- Where it sits: on each end of the driver of a rodless air cylinder. It sweeps cardboard dust off a thin steel cover band and lays the band back on its seat.
- Datum: driver centre, y along travel; x from the bore's axis.
- Driver: end face at y 39.5, x 17.5 to 33, 12 mm high. A tunnel in it is 6.8 mm wide with its roof at x 22.5, open below at the end.
- Fastening from the side: an M2 x 12 screw at y 35.5, its head seated at x 30.5.
- Barrel: side face at x 17, with a recess 6.6 mm wide.
- Band: its top lies at x 14.6 beyond y 51.3, then rises inward over a 55 mm radius, reaching x 17.5 at y 32.5. It should be pressed down with about 1 N.
- At the end of the stroke a cap stands at y 58.5.
- Up to 3 m/s, no lubrication.
- 3,000 a year, changed as a wear part.

A wiper that wears must press lightly and evenly, so the lip is a spring in the same piece. Acetal slides dry and springs well, though it slackens when held bent, and moulding gives lip, shoe and tenon in one shot.

- **Lip:** 9 mm long, 0.8 mm thick and about 6 mm wide. It is moulded 0.3 mm below the band's top. Force when new: 3 × 2,800 × 0.256 × 0.3 / 9³ = 0.9 N. But the band always holds the lip bent, and in some 1,000 hours acetal's modulus falls to about 1,400 MPa. That leaves 0.44 N, less than half of what is asked. Before the part is made, the lip must be set 0.6 mm below the band's top (`SCRAPER_BITE`): it then presses with 1.8 N when new and 0.9 N once settled. The lip ends at y 51.5, 7 mm short of the cap.
- **Plate:** 3 mm thick and 12 mm high, closing the driver's end. It clears the barrel's side by 0.2 mm.
- **Shoe:** 6.2 mm wide, running in the recess with 0.2 mm each side. Its underside slopes with the band.
- **Tenon:** 7 mm long, 6.5 mm wide and 4.2 mm thick. The screw draws it against the tunnel's roof. Its underside at x 18.3 stays clear of the band.

The M2 thread is tapped through the tenon after moulding, so one screw from the side releases the wiper.

The part in FreeCAD (millimetres):

```python
"""Wiper."""

import FreeCAD as App
import Part
from FreeCAD import Vector
import math

LEAD = 0.3  # lead-in chamfer of holes
DRAFT = 0.6  # degrees, on mouldings
TAPER = math.tan(math.radians(DRAFT))
SQUARE = 34
HALF = SQUARE / 2
RECESS_W, RECESS_X = 6.6, 13.5  # the cover band lies sunk in the side
CARRIAGE_L = 85
SIDE_X = 33  # outer face of leg, coupling block and driver
EDGE_R = 0.6
DRIVER_H = 12
STRIP_T = 1
COVER_T = 0.1  # each pass bends it to and fro with 175 to 250 MPa, half or less of what hard 301 strip endures
COVER_X = RECESS_X + STRIP_T
COVER_TOP = COVER_X + COVER_T
DRIVER_X, DRIVER_L = 17.5, 79
COVER_TUNNEL = (19, 22.5)
WIPER_SCREW_Y = 35.5
WIPER_T, WIPER_GAP = (CARRIAGE_L - DRIVER_L) / 2, 0.2  # the driver is set on feeler strips of WIPER_GAP, under the wipers and beside their shoes
SHOE_W, SHOE_X = RECESS_W - 2 * WIPER_GAP, 15.7
SCRAPER_L, SCRAPER_T, SCRAPER_BITE = 9, 0.8, 0.3  # a sprung lip on the shoe sweeps the cover band and presses it down, with 0.9 N when new; drawn free
TENON_L, TENON_W, TENON_T = 7, 6.5, 4.2  # screwed up against the tunnel's roof
TENON_X = COVER_TUNNEL[1] - TENON_T / 2


def tapped(spot, way, size, depth):
    """A metric tapped hole, as wide as its thread."""
    return Part.makeCylinder(size / 2, depth, spot, way)


TENON_TAP = tapped(Vector(COVER_TUNNEL[1], WIPER_SCREW_Y, 0), Vector(-1, 0, 0), 2, TENON_T)


def rounded_rectangle(x, y, width, height, radius):
    """A rounded rectangle across the bore at y, centred on x."""
    arcs = []
    for sx, sz, start in ((1, 1, 0), (-1, 1, 90), (-1, -1, 180), (1, -1, 270)):
        cx = x + sx * (width / 2 - radius)
        cz = sz * (height / 2 - radius)
        angles = [math.radians(start + a) for a in (0, 45, 90)]
        arcs.append([Vector(cx + radius * math.cos(a), y, cz + radius * math.sin(a)) for a in angles])
    edges = []
    for i, arc in enumerate(arcs):
        edges.append(Part.Arc(*arc).toShape())
        edges.append(Part.LineSegment(arc[2], arcs[(i + 1) % 4][0]).toShape())
    return Part.Wire(edges)


def scraper():
    """The wiper's sprung lip."""
    sections = []
    for y, x, width in ((0, SHOE_X, SHOE_W), (SCRAPER_L, COVER_TOP - SCRAPER_BITE, SHOE_W - 2 * SCRAPER_L * TAPER)):
        y += CARRIAGE_L / 2
        corners = [
            Vector(x, y, -width / 2),
            Vector(x + SCRAPER_T, y, -width / 2),
            Vector(x + SCRAPER_T, y, width / 2),
            Vector(x, y, width / 2),
        ]
        sections.append(Part.makePolygon(corners + corners[:1]))
    return Part.makeLoft(sections, True, True)


def tenon():
    """The drafted tenon, with a chamfer around its end."""
    back = DRIVER_L / 2
    sections = []
    for length, chamfer in ((0, 0), (TENON_L - LEAD, 0), (TENON_L, LEAD)):
        inset = length * TAPER + chamfer
        sections.append(
            rounded_rectangle(TENON_X, back - length, TENON_T - 2 * inset, TENON_W - 2 * inset, EDGE_R - inset)
        )
    return Part.makeLoft(sections, True, True)


def wiper_blank():
    """The wiper as it leaves the mould, before its tenon is drilled and tapped."""
    back, front = DRIVER_L / 2, DRIVER_L / 2 + WIPER_T
    heel = SHOE_X + WIPER_T * (SHOE_X - COVER_TOP + SCRAPER_BITE) / SCRAPER_L
    inner = HALF + WIPER_GAP
    outline = rounded_rectangle((inner + SIDE_X) / 2, back, SIDE_X - inner, DRIVER_H, EDGE_R)
    plate = Part.Face(outline).extrude(Vector(0, WIPER_T, 0))
    # the shoe runs in the recess, over the cover band's ramp
    corners = [
        Vector(x, y, -SHOE_W / 2)
        for x, y in ((heel, back), (DRIVER_X, back), (DRIVER_X, front), (SHOE_X, front))
    ]
    shoe = Part.Face(Part.makePolygon(corners + corners[:1])).extrude(Vector(0, 0, SHOE_W))
    return plate.multiFuse([shoe, scraper(), tenon()]).removeSplitter()


wiper = wiper_blank().cut(TENON_TAP)

result = wiper
Part.show(result)
```
